In a toy's foot the motor lies at right angles to the wheel axle. This gear turns the corner and drives the next stage.

- Datum: its own axis, a fixed 2 mm steel pin, and the height of the motor's axis, which crosses it. Up is positive.
- Motor pinion: 9 teeth, module 0.5, 20°, shifted out by 0.3 module, acetal. It lies from 4.8 to 8.8 mm out from the pin's axis; the shaft ends 2.5 mm out. Ratio 24 : 9.
- Next gear: 25 teeth, module 0.5, shifted in by 0.3, acetal, 8.75 mm away, from -7 to -4.6 mm. Above it runs its 3.7 mm hub. It is to turn at 10/25 of this gear's speed.
- Housing faces at -7.44 and +3.52 mm.
- Motor 1 mN m at 7,000 rpm, 3 mN m stalled; greased.
- 200,000 a year.

With 24 teeth against 9, each crown tooth must match the rack that the pinion rolls on at that radius. The flank leans 14° at 5.8 mm and 32° at 6.65 mm. Inside 5.64 mm no such rack exists, and at 6.65 mm the tip is only 0.16 mm wide. The teeth fill the band between.

They stand on a disc of 13.5 mm, which passes the next gear's hub with 0.15 mm to spare. Below it is a 10-tooth pinion, shifted out by 0.3 module and 3.2 mm long, so it overlaps its mate at both ends. Stalled, it carries 3 x 24/9 / 2.5 = 3.2 N.

Above, a 4.2 mm hub passes the end of the motor's shaft with 0.4 mm of room and reaches +3.4 mm. At the lower end the pinion stops 0.04 mm short of the housing, so the gear can't sink out of mesh.

PA6 runs against two acetal mates. It is moulded in one piece, crown teeth on one side of the parting and pinion on the other, with a 2.1 mm bore.

The part in build123d (millimetres):

```python
"""Crown gear."""

import math
from functools import cache
from build123d import *

DRAFT, SLIGHT = 1.5, 0.7  # on walls; on ribs, bosses and bores
FAR = 70  # beyond any wall


def UP(u, v, h): return Vector(u, v, h)


def join(*solids):
    add([s for solid in solids for s in solid.solids()], clean=False)


def cut(*solids):
    add([s for solid in solids for s in solid.solids()], mode=Mode.SUBTRACT, clean=False)


def polar(radius, angle, centre=(0, 0)):
    return centre[0] + radius * math.cos(math.radians(angle)), centre[1] + radius * math.sin(math.radians(angle))


def neighbours(points):
    flat = [Vector(*p[:2]) for p in points]
    return list(zip(flat[-1:] + flat[:-1], flat, flat[1:] + flat[:1]))


def corners(points):
    """Start, corner, end and conic weight of each rounded corner; radii that don't fit their sides shrink."""
    near = neighbours(points)
    half = [math.radians((p - o).get_angle(q - p)) / 2 for o, p, q in near]
    back = [(c[2] if len(c) > 2 else 0) * math.tan(t) for c, t in zip(points, half)]
    fits = [min(1, 0.94 * (q - p).length / (s + t or 1e-9)) for (_, p, q), s, t in zip(near, back, back[1:] + back[:1])]
    back = [s * min(fits[k], fits[k - 1]) for k, s in enumerate(back)]
    return [(p + (o - p).normalized() * s, p, p + (q - p).normalized() * s, math.cos(t)) for (o, p, q), s, t in zip(near, back, half)]


def outline(view, points, h):
    """The closed wire of an outline, at height h."""
    edges, rounds = [], corners(points)
    at = lambda p: view(p.X, p.Y, h)
    for (a, p, b, w), following in zip(rounds, rounds[1:] + rounds[:1]):
        if (b - a).length > 1e-6:
            edges.append(Edge.make_three_point_arc(at(a), at(((a + b) / 2 + p * w) / (1 + w)), at(b)))
        edges.append(Edge.make_line(at(b), at(following[0])))
    return Wire(edges)


def taper(depth, draft=DRAFT):
    return abs(depth) * math.tan(math.radians(draft))


def post(view, at, d, h0, h1, draft=0.0):
    """A round boss, pin or hole, of diameter d at h0."""
    base = Plane(view(*at[:2], h0), view(1, 0, 0) - view(0, 0, 0), view(0, 0, h1) - view(0, 0, h0))
    if draft:
        return Solid.make_cone(d / 2, d / 2 - taper(h1 - h0, draft), abs(h1 - h0), base)
    return Solid.make_cylinder(d / 2, abs(h1 - h0), base)


def turned(start, way, profile):
    """A profile of (along, radius, corner radius) revolved about the line from start along way."""
    frame = Plane(origin=start, z_dir=way)
    section = lambda along, radius, _: frame.origin + frame.z_dir * along + frame.x_dir * radius
    return Solid.revolve(Face(outline(section, profile, 0)), 360, Axis(frame.origin, frame.z_dir))


def bore(view, at, h0, h1, d, start=0.0, land=FAR):
    """A hole with a lead-in. It is plain for the length land from the depth start on, and drafted before and beyond."""
    deep, r = abs(h1 - h0), d / 2
    start, mouth = max(start, 0.3), r + taper(max(start - 0.3, 0), 0.6)
    end = min(start + land, deep)
    profile = [(-0.05, 0), (-0.05, mouth + 0.35)] + [(0.3, mouth)] * (start > 0.31) + [(start, r), (end, r)] + [(deep, r - taper(deep - end, 0.6))] * (deep > end + 0.01) + [(deep, 0)]
    return turned(view(*at[:2], h0), view(0, 0, h1) - view(0, 0, h0), profile)


GEAR_PIN_D = 2
MODULE, PRESSURE, SHIFT, BACKLASH = 0.5, math.radians(20), 0.3, 0.1  # full-depth teeth; a small pinion is shifted out, and its wheel takes all the backlash
BORE_D = GEAR_PIN_D + 0.1


def tooth_angle(teeth, shift, radius):
    """Half the angle that a tooth takes at that radius."""
    base, involute = MODULE * teeth / 2 * math.cos(PRESSURE), lambda a: math.tan(a) - a
    thick = MODULE * (math.pi / 2 + 2 * shift * math.tan(PRESSURE)) - BACKLASH * (SHIFT - shift) / (2 * SHIFT)
    return thick / (MODULE * teeth) + involute(PRESSURE) - involute(math.acos(min(base / radius, 1)))


def spur(teeth, shift, z0, z1, phase=0.0):
    """An involute gear about z, a tooth at the angle phase."""
    pitch = MODULE * teeth / 2
    root, tip = pitch + MODULE * (shift - 1.15), pitch + MODULE * (shift + 1)
    start, edges = max(root, pitch * math.cos(PRESSURE)), []
    start = start if start > root + 0.1 else root
    for k in range(teeth):
        at = lambda r, side, k=k: Vector(*polar(r, phase + 360 * k / teeth + side * math.degrees(tooth_angle(teeth, shift, r))), z0)
        flank = [start, (2 * start + tip) / 3, tip]
        edges += [Edge.make_line(at(root, -1), at(start, -1))] if start > root else []
        edges += [Edge.make_three_point_arc(*(at(r, -1) for r in flank)), Edge.make_line(at(tip, -1), at(tip, 1)), Edge.make_three_point_arc(*(at(r, 1) for r in flank[::-1]))]
        edges += [Edge.make_line(at(start, 1), at(root, 1))] if start > root else []
        edges.append(Edge.make_line(at(root, 1), at(root, -1, k + 1)))
    return Solid.extrude(Face(Wire(edges)), (0, 0, z1 - z0))


def gear_bore(z0, z1):
    return [bore(UP, (0, 0), end, (z0 + z1) / 2, BORE_D) for end in (z0, z1)]


MOTOR_TEETH = 9
CROWN_TEETH = 24
PINION_TEETH = 10
CROWN_SPAN = (-7.4, 3.4)
CROWN_FACE = 3.1


def crown_tooth(radius, tip):
    """Its section at that radius is the rack that the motor's pinion rolls on there."""
    rolling = radius * MOTOR_TEETH / CROWN_TEETH
    lean = math.tan(math.acos(MODULE * MOTOR_TEETH / 2 * math.cos(PRESSURE) / rolling))
    thick = 2 * rolling * (math.pi / MOTOR_TEETH - tooth_angle(MOTOR_TEETH, SHIFT, rolling)) - BACKLASH
    half = lambda depth: thick / 2 + lean * (depth - rolling)
    return Wire.make_polygon([(radius, side * half(depth), -depth) for side, depth in ((-1, CROWN_FACE + 0.05), (1, CROWN_FACE + 0.05), (1, tip), (-1, tip))])


@cache
def make_crown_gear():
    with BuildPart() as part:
        join(post(UP, (0, 0), 13.5, -4.2, -CROWN_FACE), spur(PINION_TEETH, SHIFT, CROWN_SPAN[0], -4.2), post(UP, (0, 0), 4.2, -CROWN_FACE, CROWN_SPAN[1], SLIGHT))
        tooth = Solid.make_loft([crown_tooth(5.8, 1.95), crown_tooth(6.65, 1.9)], ruled=True)
        join(*[tooth.rotate(Axis.Z, 360 * k / CROWN_TEETH) for k in range(CROWN_TEETH)])
        cut(*gear_bore(*CROWN_SPAN))
    return part.part


result = make_crown_gear()
```
